- Ties the fixed end of a drum scale's load cell to its support in the sump.
- Datum: the middle of the cell, x along it toward its free end, y across.
- Support below: 260 × 150 mm, with M8 threads at x = ±110, y = ±62.5. A 190 × 80 mm window in its middle is 10 mm deep.
- Load cell above: 191 × 75 mm. M8 threads in its underside at x = -51.5 and -76.5, y = ±25, over a 4 mm spacer.
- The free end must be caught from below at x = 64, y = 0 after sinking 0.8 mm, adjustably.
- Load: 2.9 kN down at x = 0, passed on by the cell's fixed end. While a drum rolls on, it stands up to 270 mm off in y.
- IPA spills and rinse water.
- 80 a year.

The cell hands its load over as a force and a moment: 2.9 kN × 64 mm from the middle of its bolts is 186 N m. I check a flat plate as if it carried all of that in bending. At 180 wide and 8 mm thick, less two 9 mm holes, its section modulus is 162 × 8² / 6 = 1,728 mm³. The stress is 107 MPa, about half the yield of 304. The twist while a drum rolls on is left to a load test.

So it is a 260 × 180 × 8 mm plate, laser-cut with 8 mm corners and no bends. Four 9 mm holes take bolts down into the support. Four more take the cell's bolts from below, whose heads lie in the support's window.

One M8 thread at x = 64 takes a set screw, which is the adjustable stop under the free end.

CAD program (CadQuery, mm):

```python
"""Scale base."""

import cadquery as cq

CLEAR = {3: 3.4, 4: 4.5, 5: 5.5, 6: 6.6, 8: 9}  # clearance holes
CELL_HOLES = (51.5, 76.5)
CELL_ROWS = (-25, 25)
SCALE_BASE = (260, 180, 8)
SCALE_BOLTS = (220, 125)
OVERLOAD_X = sum(CELL_HOLES) / 2


def cell_holes(end):
    return [(end * x, y) for x in CELL_HOLES for y in CELL_ROWS]


result = (
    cq.Workplane("XY")
    .box(*SCALE_BASE, centered=(True, True, False))
    .edges("|Z")
    .fillet(8)
    .faces(">Z")
    .workplane(origin=(0, 0, 0))
    .rarray(*SCALE_BOLTS, 2, 2)
    .hole(CLEAR[8])
    .pushPoints(cell_holes(-1))
    .hole(CLEAR[8])
    .pushPoints([(OVERLOAD_X, 0)])
    .hole(8)
)
```
